Bearing for the wheel axle of a robot vacuum, 400,000 a year.
- Shaft: nickelled steel, 3.96 mm across, 82 rpm in either direction.
- Housing: moulded ABS bosses, 10.6 mm across. The hole can be made to suit, up to 8 mm; the shallower boss allows 4 mm of length.
- Two bearings per axle, 22.5 mm apart between middles. The wheel's middle plane overhangs the nearer one by 2.25 mm.
- Worst load: the whole robot, 23 N, on one wheel.
- It must go in from either end, stay put without glue, and run for years with no one oiling it. Hair and fine dust are about.

The overhung wheel loads the nearer bearing with 23 × 24.75 / 22.5 = 25 N. On a 3.96 mm shaft and 3 mm of length that is 2.1 MPa at only 17 mm/s. Sintered bronze takes this easily. Its pores must be filled with oil under vacuum before the bush is fitted, since no one oils it later. The axle running straight in ABS would wear the hole.

Pressing powder round a core rod gives the ring almost finished. After sintering, a second pressing over a polished rod sets the bore at 4.02 mm, 0.06 mm over the shaft. The bore is not reamed, which would smear its pores shut.

The outside is 7 mm. That leaves a 1.5 mm wall in the bush and 1.8 mm of plastic round it, enough for a light press fit. The length of 3 mm fits both bosses.

Both ends have the same small bevel with a 0.2 mm flat beside it. The bevel leads the bush into its hole whichever way it is fed, and the flat spares the punches a sharp edge.

CAD program (build123d, mm):

```python
"""Bush."""

from build123d import *

AXLE_D = 4
BUSH_D = 7
BUSH_L = 3


def outline(corners):
    """A polygon; a corner's third number rounds it."""
    face = Face(Wire.make_polygon([corner[:2] for corner in corners]))
    for x, y, radius in (corner for corner in corners if len(corner) == 3 and corner[2] > 0):
        face = face.fillet_2d(radius, [face.vertices().sort_by_distance((x, y, 0))[0]])
    return face if face.normal_at().Z > 0 else -face


def turned(profile, at=(0, 0)):
    """A profile of (radius, z) corners, revolved about an upright axis."""
    return Pos(*at) * Solid.revolve(Plane.XZ * outline(profile), 360, Axis.Z)


bore = AXLE_D + 0.02

r = BUSH_D / 2
with BuildPart() as bush:
    add(turned([(bore / 2, 0), (r - 0.45, 0), (r - 0.2, 0.2), (r, 0.2), (r, BUSH_L - 0.2), (r - 0.2, BUSH_L - 0.2), (r - 0.45, BUSH_L), (bore / 2, BUSH_L)]))

result = bush.part
```
